We need the carrier plate that spins small parts in front of a spray gun. Twenty stainless hooks, 14 mm wide and 3 thick, are to hang under it, evenly spaced with their uprights 201 mm from the axis. Each carries a part up to 50 mm wide and 150 g.

In the middle the plate sits on a stainless hub with a 30 mm shoulder and a 26 mm spigot, 6 mm high. The next carrier's axis is 600 mm away, and the hooks reach 231 mm out.

It turns at 30 rpm while paint is sprayed, and is cleaned with solvent. Spray air should pass through it. Someone hanging parts may press on the rim with 50 N. Each cell has six, so 240 a year.

Solvent cleaning and stainless hooks and hub point to the same metal: 304, laser-cut from 6 mm sheet and welded to them. The 6 mm matches the spigot's height.

The plate is 425 mm across. Its rim is 30 mm wide, from radius 182.5 to 212.5, so the hook uprights at 201 to 204 are well covered. The hole of 26.4 mm slips over the spigot and leaves a ring of the shoulder to rest on.

Between rim and a 110 mm centre run four spokes, 42 mm wide, and the rest is open to the spray air. Inner corners have 8 mm radii.

A 50 N push at the edge over one spoke has a lever of 212 − 55 = 157 mm: 7,850 N mm / 252 mm³ = 31 MPa. The plate weighs about 3.2 kg.

CAD program (OpenSCAD, mm):

```openscad
// Wheel.

$fn = 360;

WHEEL_D = 425;
WHEEL_RIM = 30;
WHEEL_T = 6;
SPOKE_W = 42;
WHEEL_CENTRE = 110;
HUB_D = 30;
WINDOW_R = 8;

module fillet_inner(r) {
    offset(r = -r) offset(delta = r) children();
}

module spokes() {
    for (turn = [0, 90])
        rotate(turn) square([WHEEL_D - WHEEL_RIM, SPOKE_W], center = true);
}

module plan() {
    difference() {
        fillet_inner(WINDOW_R) {
            difference() {
                circle(d = WHEEL_D);
                circle(r = WHEEL_D / 2 - WHEEL_RIM);
            }
            circle(d = WHEEL_CENTRE);
            spokes();
        }
        circle(r = HUB_D / 2 - 1.8);
    }
}

linear_extrude(height = WHEEL_T) plan();
```
